Two beams carry the hull of a 25 t tracked machine on its track frames; design the beam. From the machine's centreline, the hull's side walls have their outer faces at 585 and are 25 thick, and the beam may pass through them. Its ends meet flat flanges at 730 on both sides, and each track's middle is at 950. The flange bolts are M20, in columns 150 ahead of and behind the beam's axis and a row 125 below it, and a socket must get onto them. The hull's floor is 100 below the axis. In the worst case the whole machine rests on one track, which puts 123 kN on one end of each beam. We build ten machines a year, so 20 beams.

The load acts at the track's middle, 950 - 585 = 365 mm outside the hull wall, so the beam sees 123 x 0.365 = 45 kNm there. I run one piece right through both walls, so that this moment doesn't hang on a weld at the wall's face.

A hollow section of 200 x 160 x 12 in S355, lying flat, has a section modulus of about 344,000 mm³ with its rounded corners, which are about 36 outside on a cold-formed wall of 12. The stress is 45,000,000 / 344,000 = 131 MPa, 37% of yield, which leaves room for shocks. Lying flat also keeps its underside 20 above the floor. The bolts stand 50 clear of its sides and 45 below it, enough for a socket.

It is sawn square to 1460 and needs no other cutting; the flanges are welded to its ends.

The part in OpenSCAD (millimetres):

```openscad
// Cross member.

$fn = 96;

CROSS_BOX = [200, 160, 12];
CROSS_HALF = 730;

// A centred rectangle with its corners rounded to r.
module rect(w, h, r) {
    offset(r = r)
        square([w - 2 * r, h - 2 * r], center = true);
}

// Hollow section along z, about the origin. Its outer corners are drawn at twice the wall; EN 10219 has about three times for a wall of 12.
module box_section(w, h, wall, length) {
    linear_extrude(height = length, center = true)
        difference() {
            rect(w, h, 2 * wall);
            rect(w - 2 * wall, h - 2 * wall, wall);
        }
}

module cross_member() {
    box_section(CROSS_BOX[0], CROSS_BOX[1], CROSS_BOX[2], 2 * CROSS_HALF);
}

cross_member();
```
